- Carries drive from one side of a tray lift to the other, so that both sides step down level.
- Datum: the shaft's middle.
- At each end sits a disc coupling, bored 25 H7 with a keyway for an 8 x 7 mm key. Its near hub starts 143.5 mm out, and its disc pack is centred 185.5 mm out. The shaft must end 3 mm short of that centre.
- Both couplings' keyways face the same way.
- Torque: 29 N·m in normal work, 100 N·m in a jam, at 23 rpm.
- Chain wheels of 61 mm radius follow on each side.
- Dry bakery air. 20 a year.

The bore sets 25 mm, and I check that it is enough. In a jam 100 N·m gives 33 MPa of shear in the full section, and about 55 MPa if only the 21 mm left under the keyway counts. In normal work the shaft twists 0.18 degrees between the keys, which puts the two sides 0.2 mm out of level at the chain wheels.

The shaft is 304 bright bar, turned to 365 mm and ground 0.04 mm under the bore, so the couplings slide on by hand. Each end has a 1 mm lead-in.

The keyways are 32 mm long and 4 mm deep. With round ends, 24 mm of the key bears on the hub at 111 MPa in a jam. Both are milled on the same side in one clamping, because any angle between them would tilt every tray.

The part in CadQuery (millimetres):

```python
"""Cross shaft."""

import cadquery as cq

SIDES = (-1, 1)  # front, rear
KEYS = {35: (10, 8, 5), 25: (8, 7, 4), 20: (6, 6, 3.5)}  # DIN 6885: width, height, depth in the shaft
KEY_L = {35: 32, 25: 32, 20: 22}
FIT = 0.04  # what a ground shaft lies under its bore
EDGE = 1  # lead-in chamfer
SHAFT_Y = 282
DRIVE_D = 25
SLEEVE = 54
COUPLING_L = 84
SHAFT_GAP = 3
JOINT_Y, END_KEY = SHAFT_Y - SLEEVE - 0.5 - COUPLING_L / 2, 22
CROSS_L = 2 * (JOINT_Y - SHAFT_GAP)

shaft = (
    cq.Workplane("YZ", origin=(-CROSS_L / 2, 0, 0))
    .circle((DRIVE_D - FIT) / 2)
    .extrude(CROSS_L)
    .faces("<X or >X")
    .edges()
    .chamfer(EDGE)
)

w, _, sunk = KEYS[DRIVE_D]
keyways = (
    cq.Workplane("XY", origin=(0, 0, DRIVE_D / 2 - sunk))
    .pushPoints([(s * (JOINT_Y - END_KEY), 0) for s in SIDES])
    .slot2D(KEY_L[DRIVE_D], w)
    .extrude(sunk)
)

result = shaft.cut(keyways)
```
